A small potted mains transformer supplies a timer's electronics, and this is its mains coil. Origin in mm at the core's centre: y along the bobbin, z away from the circuit board.
- 220 V, 50 Hz, 8 mA; flux at most 1.5 T in a laminated tongue of 10 x 16.
- It is wound on a tube of 12.1 x 18.1, between a barrier at y −0.4 and a cheek at y 6.5.
- The chamber is 3.85 deep. For creepage, the copper must end at least 1.2 below its edge.
- Each end leaves through its own slot, 1 wide, at x ±2.5 on the board side, open to y 9.
- The ends are soldered to pins of 1.1 diameter at x ±5, y 10, below their collars at z −11.75.
- Epoxy then fills all gaps.
- 50,000 a year.

Flux sets the turns. With 95% of 160 mm² as iron, 4,900 turns give 220 / (4.44 × 50 × 4,900 × 0.000152) = 1.33 T. Enamelled copper wire of 0.045 carries 8 mA at 5 A/mm².

That copper fills 7.8 mm². I let the coil take the chamber's full width of 6.9 and a height of 2.55, or 17.6 mm², so the fill is 44%, which a winding machine can reach. The coil measures 17.2 x 23.2 outside and leaves 1.3 of cheek above it.

A single 0.045 strand would break in handling, so each end is twisted from several strands to about 0.2. The start leaves next to the tube and the finish at the coil's outside, each through its own slot, so they never cross. Each then runs out to its pin and is wrapped over 1 mm of its length for soldering.

CAD program (build123d, mm):

```python
"""Primary winding."""

from build123d import *

SUB = Mode.SUBTRACT
CORE = 30
STACK = 16
TONGUE = CORE / 3
BOBBIN_END = 7.4
BOBBIN_PLAY = 0.15
BOBBIN_WALL = 0.9
CHEEK = 0.9
TUBE_W, TUBE_H = TONGUE + 2 * (BOBBIN_PLAY + BOBBIN_WALL), STACK + 2 * (BOBBIN_PLAY + BOBBIN_WALL)
BUILD = 2.55
PRIMARY_W = 6.9
RAIL_UNDER = -11.25
SLOT_X = 2.5
SLOT_END = 9
END_D = 0.2
TAG_D = 1.1
TAG_X = 5
TAG_Y = 10
width = PRIMARY_W

cheek, wrap, bend = BOBBIN_END - CHEEK, RAIL_UNDER - 1.1, (BOBBIN_END + SLOT_END) / 2
with BuildPart() as winding:
    with BuildSketch(Plane.XZ.offset(-cheek)):
        RectangleRounded(TUBE_W + 2 * BUILD, TUBE_H + 2 * BUILD, BUILD)
        Rectangle(TUBE_W, TUBE_H, mode=SUB)
    extrude(amount=width)
    for side, z in ((-1, -TUBE_H / 2 - END_D), (1, END_D - TUBE_H / 2 - BUILD)):
        with BuildLine():
            FilletPolyline((side * SLOT_X, cheek - 1, z), (side * SLOT_X, bend, z), (side * SLOT_X, bend, wrap), (side * TAG_X, TAG_Y, wrap), radius=0.3)
        with BuildSketch(Plane.XZ.offset(1 - cheek)), Locations((side * SLOT_X, z)):
            Circle(END_D / 2)
        sweep()
    with Locations((0, TAG_Y, wrap)), GridLocations(2 * TAG_X, 0, 2, 1):
        Cylinder(TAG_D / 2 + END_D, 1)
        Cylinder(TAG_D / 2 + 0.02, 1, mode=SUB)

result = winding.part
```
